On the left of a robot's tilting wrist, this case holds the last gears of the tool's drive in grease; positions are from the wrist centre, x along the tool axis and y along the tilt axis. It joins an iron housing at x = 128, with 6 mm pins at y = 114, z = ±66, and carries a shaft along x at y = 114 in 40 × 17.5 and 47 × 12 mm bearings that begin at x = 48.25 and 89, between a mitre pair 70 mm across, meeting at y = 114 on the tilt axis, and spur gears 108 and 128 mm across at y = 114 and 0, x = 104 to 122. An 80 × 100 × 10 mm bearing on the tilt axis at y = 73 takes 5 kN behind a 7 mm seal, the wrist's 170 mm drum ends at y = 64, one mitre goes in from the left, and 1,500 are made a year. The housing has M8 threads at y = 86, z = ±65 and at y = 141, z = ±60, and holes for M6 screws 84 mm from the tool axis, at 90, 150, 210 and 270° from y toward z. A 125 × 100 mm lid from x = -50 to 75 closes the left side at y = 160, with M5 screws at x = -34 and 58, z = ±34.

The case is a closed, curved box far out on the arm, so it is sand-cast in A356, which is light. The mould parts through both axes, with 1.5° of draft. One core forms the mitre pocket, the shaft's bore and the spur gears' room, and rests in the three openings.

The gear room is cored 3 mm clear of both gears. The wall behind it is 6.2 mm thick at the large gear and 6.5 mm at the small one, as the core's draft deepens the room, and the solid metal between gear room and mitre pocket carries the shaft's bearings.

Both shaft bearings are bored from the front in one line, 47 mm stepping down to 40 mm at x = 72. A circlip groove in front of the smaller bearing takes the mitres' thrust. Seal and tilt bearing share one bore, 17 mm deep, in a face at y = 66, which leaves 2 mm to the drum.

The left side has an opening of about 84 × 78 mm, through which the 70 mm mitre passes. Four M8 screws and four M6 round the rim close the joint. The machined faces are cast with 3 mm of stock.

The model, in FreeCAD:

```python
"""Side case."""

import math
import FreeCAD as App
import Part
from FreeCAD import Vector


def plane(origin, x_dir, z_dir):
    return App.Placement(origin, App.Rotation(x_dir, z_dir.cross(x_dir), z_dir, "ZXY"))


def facing(way, x=0, y=0, z=0):
    """The plane through a point that looks along "+X", "-Y" and so on."""
    normal = Vector(*[int(way[0] + "1") * (way[1] == axis) for axis in "XYZ"])
    return plane(Vector(x, y, z), Vector(0, 1, 0) if way[1] == "X" else Vector(1, 0, 0), normal)


def polar(radius, angle):
    return radius * math.cos(math.radians(angle)), radius * math.sin(math.radians(angle))


def on_rim(face, radius, angle, height):
    """The plane that looks outward from a round about a face's normal."""
    x, y = polar(1, angle)
    return plane(face.multVec(Vector(radius * x, radius * y, height)),
                 face.Rotation.multVec(Vector(0, 0, 1)), face.Rotation.multVec(Vector(x, y, 0)))


def four(x, y):
    return [(x, y), (-x, y), (-x, -y), (x, -y)]


PILOT_LEAD_IN = 0.8
FIT, TIGHT_FIT = 0.015, 0.04  # the interference of a bearing ring: m5 on a shaft and N7 in a bore; P7 where the fit alone holds it
FLOAT = 0.01
DRAFT = 1.5  # degrees, on the patterns
SLOPE = math.tan(math.radians(DRAFT))
CAST_STOCK = 3
PITCH = {4: 0.7, 5: 0.8, 6: 1, 8: 1.25, 10: 1.5, 12: 1.75, 16: 2, 20: 2.5}
TAP_DRILL = {4: 3.3, 5: 4.2, 6: 5, 8: 6.8, 10: 8.5, 12: 10.2, 16: 14, 20: 17.5}
CLEARANCE = {4: 4.5, 5: 5.5, 6: 6.6, 8: 9, 10: 11, 12: 13.5, 16: 17.5, 20: 22}
WRIST_MODULE = 2
NOSE_Y = 74
SEAL_LAND = 112
SEAL_THROAT = (92, 21)
TRACK_D = 80
SEAL_BOSS_L = 26
CASE_FRONT = 128
CASE_FLOOR = 101
CASE_BACK = 93
CASE_IN = 66
CASE_OUT = 160
CASE_HALF = 50
SIDE_TEETH = 52
TWIST_TEETH = 62
SIDE_Y = WRIST_MODULE * (SIDE_TEETH + TWIST_TEETH) / 2
CASE_BOLTS = [(y, side * z) for y, z in ((86, 65), (141, 60)) for side in (1, -1)]
CASE_DOWELS = [(SIDE_Y, -66), (SIDE_Y, 66)]
RIM_BOLTS = [polar(84, a) for a in (90, 150, 210, 270)]
CASE_RIM = (186, 14)
LID_BOLTS = [(x, side * 34) for x in (-34, 58) for side in (1, -1)]
MITRE_SEAT = (SIDE_Y - 17.5) / 2
SIDE_STEP_X = 72
RACE = {"6005": (25, 47, 12), "3203": (17, 40, 17.5), "6816": (TRACK_D, 100, 10)}
HOUSING_FIT = {"6816": -TIGHT_FIT, "6005": FLOAT}  # the second bearing of a shaft slides in its bore
HOUSED = {size: (outside + HOUSING_FIT.get(size, -FIT), width) for size, (_, outside, width) in RACE.items()}
CLIP_AT, CLIP_GROOVE = MITRE_SEAT + RACE["3203"][2], (42.5, 1.85)  # DIN 472 for a 40 mm bore: the ring takes the mitre gears' thrust
SIDE_SEAL = (TRACK_D, 100, 7)
HAND_SEAT = HOUSED["6816"][0], SIDE_SEAL[2] + HOUSED["6816"][1]


def tapped(face, points, thread, depth):
    return face, points, TAP_DRILL[thread], depth + 3 * PITCH[thread], thread, depth


def plain(face, points, d, depth):
    return face, points, d, depth, 0, 0


def from_left(points):
    """Points (x, z) of a side view, on a face that looks along +Y."""
    return [(x, -z, *rest) for x, z, *rest in points]


GREASE = [(facing("+Z", 22, SIDE_Y, CASE_HALF), 18), (facing("+Z", CASE_FLOOR + 7, SIDE_Y, 74), 19)]
PLUGS = [(facing("-X", -CASE_HALF - 1.5, SIDE_Y), 18),
         (on_rim(facing("+X", CASE_FRONT), CASE_RIM[0] / 2, 240, -CASE_RIM[1] / 2), 28)]


def outline(points):
    """A closed wire through corners (x, y) or (x, y, radius)."""
    corners = []
    for i, (x, y, *radius) in enumerate(points):
        corner = Vector(x, y, 0)
        if not radius:
            corners.append((corner, corner, None))
            continue
        r = radius[0]
        before = (Vector(*points[i - 1][:2]) - corner).normalize()
        after = (Vector(*points[(i + 1) % len(points)][:2]) - corner).normalize()
        half = before.getAngle(after) / 2
        start = corner + before * (r / math.tan(half))
        end = corner + after * (r / math.tan(half))
        middle = corner + (before + after).normalize() * (r / math.sin(half) - r)
        corners.append((start, end, Part.Arc(start, middle, end).toShape()))
    edges = []
    for i, (start, end, arc) in enumerate(corners):
        edges.append(Part.LineSegment(corners[i - 1][1], start).toShape())
        if arc:
            edges.append(arc)
    return Part.Wire(edges)


def inset(points, distance):
    """The corners of a counterclockwise outline, moved inward."""
    moved = []
    for i, (x, y, *radius) in enumerate(points):
        corner = Vector(x, y, 0)
        a = (corner - Vector(*points[i - 1][:2])).normalize()
        b = (Vector(*points[(i + 1) % len(points)][:2]) - corner).normalize()
        shift = distance / (1 + a.dot(b))
        turn = math.copysign(distance, a.cross(b).z)
        moved.append((x - (a.y + b.y) * shift, y + (a.x + b.x) * shift, *[r - turn for r in radius]))
    return moved


def slab(width, height, x=0, y=0):
    return [(x + dx, y + dy) for dx, dy in four(width / 2, height / 2)]


def prism(face, points, start, end):
    block = Part.Face(outline(points)).extrude(Vector(0, 0, end - start))
    return block.translated(Vector(0, 0, start)).transformed(face.toMatrix())


def ridged(parting, points, up, down=0):
    """A prism that has the outline's size in a parting, and draft to both sides of it."""
    heights = [-down, 0, up] if down else [0, up]
    sections = [outline(inset(points, SLOPE * abs(h))).translated(Vector(0, 0, h)) for h in heights]
    return Part.makeLoft(sections, True, True).transformed(parting.toMatrix())


def sideways(points, y0, y1):
    """An outline in (x, z), from y0 to y1."""
    return prism(facing("+Y"), from_left(points), y0, y1)


def turned(face, points):
    """An outline in (radius, height) revolved about a face's normal."""
    corners = [Vector(r, 0, h) for r, h in points]
    profile = Part.Face(Part.makePolygon(corners + corners[:1]))
    return profile.revolve(Vector(0, 0, 0), Vector(0, 0, 1), 360).transformed(face.toMatrix())


def drum(face, d, start, end, at=(0, 0)):
    return Part.makeCylinder(d / 2, end - start, Vector(at[0], at[1], start)).transformed(face.toMatrix())


def ridged_drum(face, d, start, end):
    """A drum whose axis lies in the parting z = 0: its ends rise toward the parting by their draft."""
    r, rise = d / 2, SLOPE * d / 2
    parting = plane(face.Base, face.Rotation.multVec(Vector(0, 0, 1)), Vector(0, 0, 1))
    block = ridged(parting, slab(end - start + 2 * rise, 2 * d, (start + end) / 2), r + 1, r + 1)
    return drum(face, d, start - rise - 0.5, end + rise + 0.5).common(block)


def face_off(face, outside):
    """The stock on a round face."""
    return drum(face, outside, 0, 3 * CAST_STOCK)


def seat(face, d, depth, lead_in=PILOT_LEAD_IN):
    """A bored seat with its lead-in."""
    r = d / 2
    return turned(face, [(0, -depth), (r, -depth), (r, -lead_in), (r + lead_in, 0), (0, 0)])


def drill(*rows):
    bits = []
    for face, points, d, depth, thread, thread_depth in rows:
        r = d / 2
        mouth = [(r, -thread_depth), (thread / 2, -thread_depth), (thread / 2, 1)] if thread else [(r, 1)]
        bit = turned(App.Placement(), [(0, -depth - 0.6 * r), (r, -depth), *mouth, (0, 1)])
        bits += [bit.translated(Vector(x, y, 0)).transformed(face.toMatrix()) for x, y in points]
    return bits


def grease_holes():
    return [(face, [(0, 0)], TAP_DRILL[m], depth, m, 14) for m, ports in ((6, GREASE), (8, PLUGS)) for face, depth in ports]


def gear_cover():
    """The outline of the spur gears' housing, seen along the tool axis."""
    return [(-73, -74, 73), (SIDE_Y + 63, -74, 50), (SIDE_Y + 65, 0), (SIDE_Y + 63, 74, 50), (-73, 74, 73)]


def gear_cover_slab(back, front, edge):
    """A slab of that outline, between two x at the parting, with its rear edge rounded."""
    cover = prism(facing("+X"), gear_cover(), back - 1, front + 1)
    cover = cover.common(ridged(App.Placement(), slab(front - back, 400, (back + front) / 2), 80))
    rear = min(cover.Faces, key=lambda f: f.CenterOfMass.x)
    cover = cover.makeFillet(edge, [e for e in rear.Edges if e.CenterOfMass.z > 0.1])
    return cover.fuse(cover.mirror(Vector(0, 0, 0), Vector(0, 0, 1))).removeSplitter()


LID_FACE, CASE_FACE, CASE_SEAL_FACE = facing("+Y", y=CASE_OUT), facing("+X", CASE_FRONT), facing("-Y", y=CASE_IN)
LID = (125, 2 * CASE_HALF)
LID_X = 12.5
CASE_HOLES = [plain(CASE_FACE, CASE_BOLTS, CLEARANCE[8], CASE_FRONT - CASE_BACK + 1), tapped(CASE_FACE, RIM_BOLTS, 6, CASE_RIM[1] + 4),
              tapped(LID_FACE, LID_BOLTS, 5, 13), *grease_holes()]
CASE_SEATS = [(facing("+X", x, SIDE_Y), HOUSED[size][0], x - end) for size, x, end in (("6005", CASE_FLOOR - 1, SIDE_STEP_X), ("3203", SIDE_STEP_X, MITRE_SEAT))]
CASE_REAMED, CASE_SPOTS, SPOT_D = [plain(CASE_FACE, CASE_DOWELS, 6, 8)], facing("-X", CASE_BACK + 3), 15


def case_form():
    """The side case before it is cored and machined."""
    rear = [(-CASE_HALF, CASE_HALF, 28), (-CASE_HALF - 1.5, 0), (-CASE_HALF, -CASE_HALF, 28)]
    inner, outer, pad_end = CASE_IN + 2, CASE_OUT + CAST_STOCK + 1.5, LID_X + LID[0] / 2 + 1.5
    box = sideways([*rear, (100, -CASE_HALF), (100, CASE_HALF)], CASE_IN, outer + 1)
    box = box.common(ridged(App.Placement(), [(-60, inner), (110, inner), (110, CASE_OUT - 4), (pad_end + 4, CASE_OUT - 4, 3),
                                              (pad_end, outer), (-60, outer)], 55, 55))
    form = gear_cover_slab(CASE_BACK, CASE_FRONT + CAST_STOCK + 2, 5)
    form = form.fuse(ridged_drum(CASE_FACE, CASE_RIM[0], -CASE_RIM[1], CAST_STOCK)).removeSplitter()
    form = form.fuse(box).removeSplitter()
    return form.fuse(ridged_drum(CASE_SEAL_FACE, SEAL_LAND, -SEAL_BOSS_L, CAST_STOCK)).removeSplitter()


def case_cores():
    """One core for the mitre gears' pocket, the shaft's bore and the spur gears' room, with a print at each of the three openings."""
    core = sideways([(-39.5, -39, 37), (43.5, -39, 8), (44.5, 0), (43.5, 39, 8), (-39.5, 39, 37), (-40.5, 0)], NOSE_Y, CASE_OUT + 50)
    core = core.common(ridged(App.Placement(), [(-50, NOSE_Y + 3), (55, NOSE_Y + 3), (55, CASE_OUT + 45), (-50, CASE_OUT + 45)], 45, 45))
    core = core.fuse(ridged_drum(CASE_SEAL_FACE, SEAL_THROAT[0] - 2 * CAST_STOCK, CAST_STOCK - SEAL_THROAT[1], 35))
    core = core.fuse(ridged_drum(facing("+X", y=SIDE_Y), 34, 30, CASE_FRONT))
    for y, d in ((0, 134), (SIDE_Y, 114)):
        core = core.fuse(ridged_drum(facing("+X", y=y), d, CASE_FLOOR, CASE_FRONT + 45))
    return core.removeSplitter()


along = facing("+X", y=SIDE_Y)
case = case_form().cut(case_cores())
cuts = [
    face_off(CASE_FACE, 400),
    prism(LID_FACE, slab(LID[0] + 12, LID[1] + 12, LID_X), 0, 3 * CAST_STOCK),
    face_off(CASE_SEAL_FACE, SEAL_LAND + 2),
    seat(CASE_SEAL_FACE, *HAND_SEAT),
    drum(CASE_SEAL_FACE, SEAL_THROAT[0], -SEAL_THROAT[1], 0),
    face_off(CASE_SEATS[0][0], CASE_SEATS[0][1] + 4),
    *[seat(*bore) for bore in CASE_SEATS],
    drum(along, CLIP_GROOVE[0], CLIP_AT, CLIP_AT + CLIP_GROOVE[1]),
    *[drum(CASE_SPOTS, SPOT_D, 0, 2 * CAST_STOCK, at=p) for p in CASE_BOLTS],
    *drill(*CASE_HOLES, *CASE_REAMED),
]
for tool in cuts:
    case = case.cut(tool)

result = case.removeSplitter()
Part.show(result)
```
